- Sliding element that switches the air in a 5/2 valve; 200,000 a year, one per valve.
- Bore 7 mm. From its middle, chambers lie at 0 (supply P), -7 (A), +7 (B), -12.8 (R) and +12.8 mm (S). On each side, lands run from 2.3 to 4.7 and 9.3 to 10.8 mm, and plain bore from 14.8 to 20.6 mm.
- Stroke 3 mm toward plus. Rest joins P-A and B-S; shifted joins P-B and A-R. Each path needs 12 mm².
- A piston nose pushes at -21.0 mm at rest.
- The return spring, 5.4 mm inside, seats at +18.0 mm at rest. The cap's floor is at +26.25 mm.
- Supply air must also reach the cap end; the body brings none there.
- Bought seals: waisted rings 1 mm wide and 1.82 mm high, squeezed 0.12 mm; lip rings 4 x 7 x 2.
- Greased bore, air at 1.5 to 8 bar. A jam at 12 bar proof puts 212 N on it.

Four rings do the switching, at 5.6 and 8.4 mm either side of the spool's middle. The spool rests 1.5 mm off centre and shifts to 1.5 mm the other way. On each lobe, one ring then seals on a land while the other stands free in a chamber.

I turn it from 6061-T6 bar and anodise it. At 6.94 mm it has 0.03 mm of clearance per side. Grooves with a 3.6 mm root give the rings their squeeze. The necks are also 3.6 mm, which leaves 28 mm² for air.

A 2 mm duct from the cap end meets a 1 mm cross hole in the middle neck, which holds supply air at both ends of the stroke. About 5.4 mm² of metal is left at that hole, so 212 N gives 39 MPa.

The 5.1 mm spigot guides the spring. It is 4.8 mm long and stops 0.45 mm short of the cap's floor at full stroke.

The model, in CadQuery:

```python
"""Spool. Two lobes with two rings each, a lip ring at each end, and a spigot that guides the spring.
A duct from the middle neck keeps supply air on the cap end, so that the return force rises with the pressure.
z = 0 is the spool's own middle, which rests at -1.5 mm from the bore's; +z is the brief's plus, toward the cap."""

import cadquery as cq

WORK_CHAMBER = 7
SPOOL_D = 6.94
SPOOL_NECK = 3.6
COLLAR = 0.65
LOBE_CHAMFER = 0.4
SEAL_GROOVE_W = 1.2
RING_SPACING = 2.8
LOBE_L = RING_SPACING + SEAL_GROOVE_W + 2 * COLLAR
LIP_GROOVE_W = 2.2
LIP_GROOVE_D = 4
LIP_AT = 17.8
SPOOL_END = 19.5
SPIGOT_D = 5.1
SPIGOT_L = 4.8
RETURN_DUCT_D, RETURN_DUCT_L, RETURN_HOLE_D, RETURN_HOLE_AT = 2, 22, 1, 3  # supply air through the spool to its cap end
SHOULDERS = (WORK_CHAMBER - LOBE_L / 2, WORK_CHAMBER + LOBE_L / 2, LIP_AT - LIP_GROOVE_W / 2 - COLLAR)
RINGS_AT = [s * WORK_CHAMBER + t * RING_SPACING / 2 for s in (-1, 1) for t in (-1, 1)]


def turned(section):
    """A round shape from its half section, given as (diameter, z)."""
    return (
        cq.Workplane("XZ")
        .polyline([(d / 2, z) for d, z in section])
        .close()
        .revolve(360, (0, 0, 0), (0, 1, 0))
    )


def groove(d, root, z, width):
    """The four corners of a groove in a half section."""
    return [(d, z - width / 2), (root, z - width / 2), (root, z + width / 2), (d, z + width / 2)]


def drilled(d, depth):
    """A blind hole below z = 0, with the drill's point."""
    return turned([(0, d / 4), (d, d / 4), (d, -depth), (0, -depth - 0.3 * d)])


(near, far, collar), edge = SHOULDERS, SPOOL_D - 2 * LOBE_CHAMFER
half = [(SPOOL_NECK, near), (edge, near), (SPOOL_D, near + LOBE_CHAMFER),
        *groove(SPOOL_D, SPOOL_NECK, RINGS_AT[2], SEAL_GROOVE_W), *groove(SPOOL_D, SPOOL_NECK, RINGS_AT[3], SEAL_GROOVE_W),
        (SPOOL_D, far - LOBE_CHAMFER), (edge, far), (SPOOL_NECK, far), (SPOOL_NECK, collar), (SPOOL_D, collar),
        *groove(SPOOL_D, LIP_GROOVE_D, LIP_AT, LIP_GROOVE_W), (SPOOL_D, SPOOL_END)]
tip = SPOOL_END + SPIGOT_L
spool = turned([(0, -SPOOL_END), *[(d, -z) for d, z in reversed(half)], *half,
                (SPIGOT_D, SPOOL_END), (SPIGOT_D, tip - 0.4), (SPIGOT_D - 0.8, tip), (0, tip)])
return_hole = (
    cq.Workplane("XZ", origin=(0, 0, RETURN_HOLE_AT))
    .circle(RETURN_HOLE_D / 2)
    .extrude(SPOOL_D, both=True)
)

result = spool.cut(drilled(RETURN_DUCT_D, RETURN_DUCT_L).translate((0, 0, tip))).cut(return_hole)
```
